An elbow joint needs a last barrier if its control fails. A pin fixed in the upper arm runs in a curved groove of the elbow and meets a plastic buffer at the end.

Datum: inside face of the arm's ear. The pin's place is 57 mm from the elbow axis. The ear offers a reamed 10 mm hole, 24.5 mm long, that ends outboard in a flat seat with two M4 threads, 9.5 mm to each side along the circle. A bearing pivot 97 mm across must be drawn outward past this seat. The elbow's face is 1.5 mm inboard of the datum. Its groove is 12 wide and 11 deep, and the buffers fill the lower 9 mm.

The drive's peak is 137 N m. A run-away strikes with about 9.4 kN, after which the pin may be replaced. It must come out, or the elbow cannot. 600 a year.

Bending at the mouth of the hole governs. The buffer's contact is centred 7.5 mm from the ear, so the drive's 137 / 0.057 = 2.4 kN gives 2,400 × 7.5 / 98 = 184 MPa. A run-away gives about 720 MPa. Mild steel would fold, so the pin is turned from 42CrMo4 bar bought quenched and tempered, and it needs no heat treatment afterwards.

The shank is 9.98 mm and slides into the reamed hole, since a pressed pin would trap the elbow in its fork. It is 36 mm long and stops 1 mm short of the groove's floor, overlapping the buffer by 8 mm.

A flange 26 mm across and 4 thick takes the two M4 screws. It is milled to 14 mm wide, so its edge stays 50 mm from the elbow axis and the pivot, 48.5 mm in radius, can be drawn past it.

The model, in CadQuery:

```python
"""Arm stop pin."""

import cadquery as cq

LEAD = 0.5  # lead-in chamfer
GRIP = 0.02  # comes off the shank, which slides into its reamed hole
CLEAR = {3: 3.4, 4: 4.5, 5: 5.5, 6: 6.6, 8: 9}
EAR_IN = 58.5
ELBOW_HUB = 57


class J3_STOP:
    """A steel pin or dog, d wide, that runs in a groove of the next link."""
    d = 10
    seat = 24.5
    depth = 11


class PIN_FLANGE:
    """A round flange and its circle of screws."""
    od = 26
    thickness = 4
    pcd = 19
    n = 2
    screw = 4
    start = 0


PIN_FLAT = 7  # the pin slides into its seat, and is screwed down by this flange; PIN_FLAT is half its milled width


def pin_shank(stop, gap):
    """z = 0 is under the flange; the tip stays 1 off the groove's floor."""
    d, end = stop.d - GRIP, 1 - stop.seat - gap - stop.depth
    return cq.Workplane("XY").circle(d / 2).extrude(end).faces("<Z").edges().chamfer(LEAD)


def pin_flange(flange, half):
    """Two flats on a flange that stands on z = 0."""
    return (
        cq.Workplane("XY")
        .circle(flange.od / 2)
        .extrude(flange.thickness)
        .faces(">Z").edges().chamfer(LEAD)
        .intersect(cq.Workplane("XY").box(2 * flange.od, 2 * half, 3 * flange.thickness))
    )


piece = pin_flange(PIN_FLANGE, PIN_FLAT).union(pin_shank(J3_STOP, EAR_IN - ELBOW_HUB))

# flange screws
result = (
    piece.copyWorkplane(cq.Workplane("XY", origin=(0, 0, PIN_FLANGE.thickness)))
    .polarArray(PIN_FLANGE.pcd / 2, PIN_FLANGE.start, 360, PIN_FLANGE.n)
    .hole(CLEAR[PIN_FLANGE.screw], PIN_FLANGE.thickness)
)
```
